- Two of these, 17 mm apart, make one undriven wheel of a tracked robot base.
- Bearing in the centre: 9 mm outside, 3 mm wide, with a 10.2 x 0.6 mm flange that sits on the face away from the twin. It must stay in place for good. The axle holds the inner rings of the pair's two bearings between a shoulder and an end screw, with 0.4 mm of end float.
- Three M3-threaded spacers, 5 mm across flats, join the pair on a 19 mm circle.
- The rim runs on a flat metal track at 24 mm radius. Guide horns on the track reach 6 mm inward between the two discs.
- Load: up to 100 N on the wheel when the track jams, shared by the pair; about 100 rpm.
- Dry floors and paving. The vehicle has ten wheels and a tight mass limit.
- 40,000 a year, for a product sold on price.

At 40,000 a year a flat part belongs in a stamping die, so everything is kept in one plane: a 48 mm disc of 2 mm 5052-H32. The horns need only a smooth inner face, which the sheet already has.

The bearing needs better than a punched edge. Its hole is reamed to 8.99 mm for a light press on the 9 mm ring. A 0.2 mm lead-in on the outer face starts the bearing square. The flange stops it from moving toward the twin disc. The other way the press holds it, and if that slips, the axle's shoulder or end screw stops the bearing within the 0.4 mm float.

Three curved windows between radii of 11.5 and 19 mm take away about a fifth of the metal. They leave a 5 mm rim and broad spokes, with the three 3.2 mm screw holes in line with the spokes. What remains weighs about 7 g (1,320 mm² x 2 mm). There is also a 3 mm index hole.

The part in CadQuery (millimetres):

```python
"""Wheel disc."""

from math import cos, radians, sin
import cadquery as cq

M3_HOLE = 3.2
SHEET = 2
WHEEL_D = 48
WINDOW_R, WINDOW_ANGLE, WINDOW_CORNER = (11.5, 19), 66, 1.5
STANDOFF_R, INDEX_R, INDEX_D = 9.5, 17.5, 3
SEAT_D, SEAT_LEAD = 8.99, 0.2  # N7 seat; the bearing's flange stops it toward the twin disc


def polar(r, angle):
    return r * cos(radians(angle)), r * sin(radians(angle))


def disc_openings():
    """Windows, screw holes and index hole; the discs of the robot's drive sprockets have the same."""
    window = (
        cq.Workplane("XY")
        .moveTo(*polar(WINDOW_R[0], -WINDOW_ANGLE / 2))
        .lineTo(*polar(WINDOW_R[1], -WINDOW_ANGLE / 2))
        .threePointArc((WINDOW_R[1], 0), polar(WINDOW_R[1], WINDOW_ANGLE / 2))
        .lineTo(*polar(WINDOW_R[0], WINDOW_ANGLE / 2))
        .threePointArc((WINDOW_R[0], 0), polar(WINDOW_R[0], -WINDOW_ANGLE / 2))
        .close()
        .extrude(SHEET)
        .edges("|Z")
        .fillet(WINDOW_CORNER)
    )
    openings = (
        cq.Workplane("XY")
        .polarArray(STANDOFF_R, 0, 360, 3)
        .circle(M3_HOLE / 2)
        .pushPoints([(INDEX_R, 0)])
        .circle(INDEX_D / 2)
        .extrude(SHEET)
    )
    for angle in (60, 180, 300):
        openings = openings.union(window.rotate((0, 0, 0), (0, 0, 1), angle))
    return openings


disc = (
    cq.Workplane("XY")
    .circle(WHEEL_D / 2)
    .extrude(SHEET)
    .faces(">Z")
    .workplane(origin=(0, 0, SHEET))
    .cskHole(SEAT_D, SEAT_D + 2 * SEAT_LEAD, 90)
    .cut(disc_openings())
)

result = disc
```
